Last gear in the drive of a robot vacuum's main brush. It turns the brush's steel shaft at 1,300 rpm. Measure heights from the face of the shaft's ball bearing.

- Meshes with an acetal pinion of 13 teeth, module 0.8, 20° pressure angle, profile shift +0.3. Centre distance 18 mm; the pinion spans 0.3 to 6.5.
- Reduction in this stage between 2.4 and 2.5.
- Shaft 5 mm, knurled, ending at 6.2. Torque 0.07 N·m running, 0.15 N·m in a jam.
- The bearing's inner ring is 8.2 mm outside. Nothing that turns may touch the outer ring or the case floor, both level with the datum.
- A larger gear on the pinion's shaft sweeps across above 6.5.
- Case radius round the shaft: 14.2 mm at the mouth, narrowing to 13.8 mm at a height of 0.3, within the 0.9 mm corner round the floor.
- Greased once, for life; some fine dust. One per robot, 200,000 a year.

With 13 teeth on the pinion and 18 mm between centres, 32 teeth fit exactly: 0.8 x (13 + 32) / 2 = 18. The ratio is 2.46. The wheel takes a profile shift of -0.3 to match the pinion's +0.3. Its tip radius is 13.4 mm, which clears the case by 0.8 at its mouth and by 0.5 at the gear's lower face.

Acetal runs quietly when greased. The pinion is acetal too, and dry the pair would squeak and wear, so it depends on its grease. In a jam the teeth carry 0.15 / 0.0128 = 12 N over a 6 mm face, which is light for this module.

The toothed part runs from 0.3 to 6.3 mm, so it passes 0.2 mm under the neighbouring gear. An 8 mm collar, 0.3 mm high, rests on the bearing's inner ring only.

Both sides are hollowed by 1.7 mm, which leaves a 2.6 mm web and a 1.6 mm rim. Even thickness keeps the moulded wheel round. The bore is 4.92 mm, a press fit on the knurl, with a chamfer to start it.

The part in build123d (millimetres):

```python
"""Roller gear. The face of the shaft's ball bearing lies at z = 1.8."""

from math import acos, cos, degrees, pi, radians, sin, tan
from build123d import *

THIN = 1.8
ROLLER_SECOND = (0.8, 13, 32)
PRESSURE_ANGLE, SHIFT, BACKLASH = 20, 0.3, 0.2  # shift and backlash in modules
LAYER_A = (2.1, 8.1)
KNURL_D = 5
GRIP = 0.08  # interference of a moulded hub or seat


def polar(r, angle, at=(0, 0)):
    return at[0] + r * cos(radians(angle)), at[1] + r * sin(radians(angle))


def disc(d, *spots):
    with BuildSketch() as sketch:
        with Locations(*(spots or [(0, 0)])):
            Circle(d / 2)
    return sketch.sketch


def figure(points, r=0):
    """A polygon with corners of radius r; a third number gives a corner its own."""
    turn = sum(a[0] * b[1] - a[1] * b[0] for a, b in zip(points, [*points[1:], points[0]]))
    points = list(points if turn > 0 else points[::-1])
    corners = [Vector(p[0], p[1]) for p in points]
    bends = [rounded(corners[k - 1], corners[k], corners[(k + 1) % len(points)], p[2] if len(p) > 2 else r) for k, p in enumerate(points)]
    edges = []
    for bend, following in zip(bends, [*bends[1:], bends[0]]):
        if len(bend) > 1:
            edges.append(Edge.make_three_point_arc(*bend))
        if (following[0] - bend[-1]).length > 1e-6:
            edges.append(Edge.make_line(bend[-1], following[0]))
    return Sketch([Face(Wire(edges))])


def rounded(before, corner, after, r):
    """The start, middle and end of the arc that rounds a corner."""
    if not r:
        return [corner]
    back, on = (before - corner).normalized(), (after - corner).normalized()
    half = radians(back.get_angle(on)) / 2
    return [corner + back * (r / tan(half)), corner + (back + on).normalized() * (r / sin(half) - r), corner + on * (r / tan(half))]


def prisms(sketch, start, end, draft=0, plane=Plane.XY, r=0):
    """The sketch drawn from start to end, narrowing toward end by its draft; r rounds the edges of that end."""
    root = Plane(plane.offset(start).origin, z_dir=plane.z_dir * (1 if end > start else -1))
    solids = [Solid.extrude(plane.offset(start) * face, plane.z_dir * (end - start)) for face in sketch.faces()]
    sides = lambda solid: [face for face in solid.faces() if abs(face.normal_at().dot(plane.z_dir)) < 0.5]
    solids = [solid.draft(sides(solid), root, draft) for solid in solids] if draft else solids
    return [solid.fillet(r, solid.faces().sort_by(Axis(root.origin, root.z_dir))[-1].edges()) for solid in solids] if r else solids


def pad(sketch, start, end, draft=0, plane=Plane.XY, r=0):
    add(prisms(sketch, start, end, draft, plane, r))


def pocket(sketch, start, end, draft=0, plane=Plane.XY, r=0):
    add(prisms(sketch, start, end, draft, plane, r), mode=Mode.SUBTRACT)


def lathe(profile, *spots, plane=Plane.XY, mode=Mode.ADD):
    """A profile of (radius, height) revolved at each spot."""
    solid = Solid.revolve(Plane.XZ * figure(profile).face(), 360, Axis.Z)
    add([plane.location * Pos(x, y) * solid for x, y in spots or [(0, 0)]], mode=mode)


def teeth(module, count, shift=0, turn=0):
    """An involute gear with a tooth on +x, turned by so many pitches."""
    involute = lambda angle: tan(angle) - angle
    pitch, pressure = module * count / 2, radians(PRESSURE_ANGLE)
    base, tip, root = pitch * cos(pressure), pitch + module * (1 + min(shift, 0.2)), pitch - module * (1.25 - shift)
    half = (pi / 2 + 2 * shift * tan(pressure) - BACKLASH / 2) / count + involute(pressure)
    foot, step = max(base, root), 360 / count
    flank = [(r, degrees(half - involute(acos(base / r)))) for r in (foot, foot * 0.6 + tip * 0.4, tip)]
    edges = []
    for at in ((k + turn) * step for k in range(count)):
        rise, fall = [polar(r, at - a) for r, a in flank], [polar(r, at + a) for r, a in flank[::-1]]
        gap = [polar(root, at + flank[0][1]), polar(root, at + step / 2), polar(root, at + step - flank[0][1])]
        edges += [Edge.make_three_point_arc(*points) for points in (rise, (rise[2], polar(tip, at), fall[0]), fall, gap)]
        if foot > root:
            edges += [Edge.make_line(fall[2], gap[0]), Edge.make_line(gap[2], polar(foot, at + step - flank[0][1]))]
    return Sketch([Face(Wire(edges))])


def gear_wheel(stage):
    return teeth(stage[0], stage[2], -SHIFT, 0.5)


def tip_r(stage):
    return stage[0] * (stage[2] / 2 + 1 - SHIFT)


def cored(stage, hub, z0, z1):
    """Thins a gear wheel to a web between its hub and its rim."""
    pocket(disc(2 * (tip_r(stage) - 2.25 * stage[0] - 1.6)) - disc(hub), z0, z1)


stage = ROLLER_SECOND

with BuildPart() as part:
    pad(gear_wheel(stage), *LAYER_A)
    pad(disc(8), THIN, LAYER_A[0])
    cored(stage, 10.5, LAYER_A[0], LAYER_A[0] + 1.7)
    cored(stage, 10.5, LAYER_A[1] - 1.7, LAYER_A[1])
    lathe([(0, THIN), (KNURL_D / 2 + 0.3, THIN), ((KNURL_D - GRIP) / 2, THIN + 0.4), ((KNURL_D - GRIP) / 2, LAYER_A[1]), (0, LAYER_A[1])], mode=Mode.SUBTRACT)

result = part.part
```
